Power and signals enter a robot arm through the rear end of its base. Design the panel that closes this end. Positions are mm right / up, seen from behind, from the centre line and the table.

- Base outline: half width 68 to 30 high, curving to 75 at 55, upright to 139, crown through 59/147 to a flat top from 42/150; R10 at 75/55 and 75/139.
- M4 threads in the base: ±67/137, ±67/52, ±63/11.
- Bottom cover's underside: 4 up.
- Cable connector, M40 thread, at 0/46; it takes the pull of the cable.
- Blind grommet for a 14 mm hole in 3 mm sheet, at 42/46.
- Spare connector opening, 10 x 39, at -43/46, closed by a plate with M3 screws 24 above and below its centre.
- Two brackets, one outside and one inside, share M3 screws at ±21/101; the inner one is threaded.
- M4 earth stud, pressed in, at 32/22.
- 1,000 a year.

Almost everything here is a hole in a flat sheet, so the panel is laser cut from DC01 steel, and a later change of connector costs only a new cutting program.

It is 3 mm thick. The grommet's groove asks for that, and it gives the two M3 screws of the spare opening's plate six turns of thread in the panel itself, without nuts behind it. It also stiffens the panel against a pull on the cable.

The connector's hole is 40.5 mm, 0.25 mm clear of its thread all round. The spare opening is 10 x 39 mm with R1.5 corners. At ±21/101 the holes are plain, 3.4 mm, because the screws pass through to the inner bracket and clamp both brackets at once. The earth stud gets a 4 mm hole. The lower edge ends 4 mm above the table, level with the bottom cover.

The model, in CadQuery:

```python
"""Rear panel."""

import cadquery as cq

CLEAR = {3: 3.4, 4: 4.5, 5: 5.5, 6: 6.6}
SHEET, PLATE = 2, 3  # thickness of the bottom cover and of this panel
BASE_H = 150
BASE_HALF, BASE_FLAT, BASE_EAVES, BASE_CROWN = 75, 42, 139, (59, 147)
WAIST_HALF, WAIST_Z = 68, (30, 55)
REBATE_H = 6
END_SCREWS = [(s * y, z) for y, z in ((67, 137), (67, 52), (63, 11)) for s in (-1, 1)]
PANEL_EARTH = (32, 22)
CONNECTOR_Z, CONNECTOR_THREAD = 46, 40
BASE_GROMMET_Y, GROMMET_HOLE = 42, 14
BLANK_Y = -43
BLANK_WINDOW = (10, 39)
BLANK_SCREW = 24
AIR_SCREWS = [(-21, 101), (21, 101)]


def end_cover_blank():
    """The panel's outline, cut off level with the bottom cover, and the holes for its six M4 screws."""
    low, high = WAIST_Z
    bottom = REBATE_H - SHEET
    return (
        cq.Workplane("XY")
        .moveTo(0, bottom)
        .lineTo(WAIST_HALF, bottom)
        .lineTo(WAIST_HALF, low)
        .tangentArcPoint((BASE_HALF, high), relative=False)
        .lineTo(BASE_HALF, BASE_EAVES)
        .threePointArc(BASE_CROWN, (BASE_FLAT, BASE_H))
        .lineTo(0, BASE_H)
        .close()
        .extrude(PLATE)
        .mirror("YZ", union=True)
        .edges("|Z and (<X or >X)")
        .fillet(10)
        .edges("|Z and <Y")
        .fillet(2)
        .faces(">Z")
        .workplane(origin=(0, 0, PLATE))
        .pushPoints(END_SCREWS)
        .hole(CLEAR[4])
    )


BLANK_SCREWS = [(BLANK_Y, CONNECTOR_Z + s * BLANK_SCREW) for s in (-1, 1)]

window = (
    cq.Workplane("XY")
    .center(BLANK_Y, CONNECTOR_Z)
    .rect(*BLANK_WINDOW)
    .extrude(PLATE)
    .edges("|Z")
    .fillet(1.5)
)

panel = (
    end_cover_blank()
    .cut(window)
    .faces(">Z")
    .workplane(origin=(0, 0, PLATE))
    .pushPoints([(0, CONNECTOR_Z)])
    .hole(CONNECTOR_THREAD + 0.5)
    .pushPoints([(BASE_GROMMET_Y, CONNECTOR_Z)])
    .hole(GROMMET_HOLE)
    .pushPoints(BLANK_SCREWS)
    .hole(3)
    .pushPoints(AIR_SCREWS)
    .hole(CLEAR[3])
    .pushPoints([PANEL_EARTH])
    .hole(4)
)

result = panel
```
